The base of a laminating press has two side frames, and near its inlet a cross member must hold them apart between two legs 120 mm wide, whose inner faces stand 1,210 mm either side of the centreline. Its top, 306 mm above the floor, carries a cable channel and a junction box 54 mm wide, together under 100 N; the box is held by two M4 screws on the member's middle line, 915 and 1,038 mm to the rear of the centreline. Chains that carry cloths return beneath it and reach up to 217 mm above the floor; pressing forces stay within the chamber above, the air is that of a factory hall, and 60 are needed a year.

The member keeps two frames parallel and serves as a shelf. A tube of 120 × 60 mm laid flat suits both. It is as wide as the legs, so each end is welded across their full width and resists racking, and the junction box has 33 mm beside it on either hand.

Its 60 mm depth ends 29 mm above the returning chains. With its own 25 kg and the load on top, it sags about 0.4 mm over 2,420 mm, so that gap stays.

The 4 mm wall lets the box be screwed straight on: an M4 thread gets nearly six turns, and no nut is needed inside a closed tube. Those two holes are all the machining. S235 tube is sawn square, drilled, tapped, welded in and painted.

The model, in build123d:

```python
"""Box tie, along y with +y to the rear. Its origin is in the middle of the tube, on the press's centreline and 276 mm above the floor."""

from build123d import *

Z = Vector(0, 0, 1)
CUT = Mode.SUBTRACT
TUBE = 60
BASE_Y = 1270
BASE_IN = BASE_Y - TUBE
LEG_W = 120
BASE_WALL, HEAVY_WALL = 4, 8
PRESS_BOX_Y = 950
SENSOR_BOX_SCREWS = ((0, -35), (0, 88))


def boss(d, length, places=((0, 0, 0),), along=Z, mode=Mode.ADD):
    with Locations(*(Plane(origin=Vector(p), z_dir=along) for p in places)):
        Cylinder(d / 2, length, align=(Align.CENTER, Align.CENTER, Align.MIN), mode=mode)


def drill(d, depth, places=((0, 0, 0),), along=Z):
    boss(d, depth, places, along, CUT)


def tube_corner(wall):
    """Outside radius: the heavy tubes are hot finished (EN 10210), the others cold formed (EN 10219)."""
    return (1.5 if wall >= HEAVY_WALL else 2) * wall


def box_tube(w, h, wall, length, plane=Plane.XY):
    """Hollow section, centred on the plane and square to it."""
    with BuildSketch(plane.offset(-length / 2)) as section:
        RectangleRounded(w, h, tube_corner(wall))
        RectangleRounded(w - 2 * wall, h - 2 * wall, tube_corner(wall) - wall, mode=CUT)
    extrude(section.sketch, length)


def make_middle_tie():
    with BuildPart() as p:
        box_tube(LEG_W, TUBE, BASE_WALL, 2 * BASE_IN, Plane.XZ)
    return p.part


with BuildPart() as p:
    add(make_middle_tie())
    drill(4, BASE_WALL, [(x, PRESS_BOX_Y + y, TUBE / 2) for x, y in SENSOR_BOX_SCREWS], -Z)

result = p.part
```
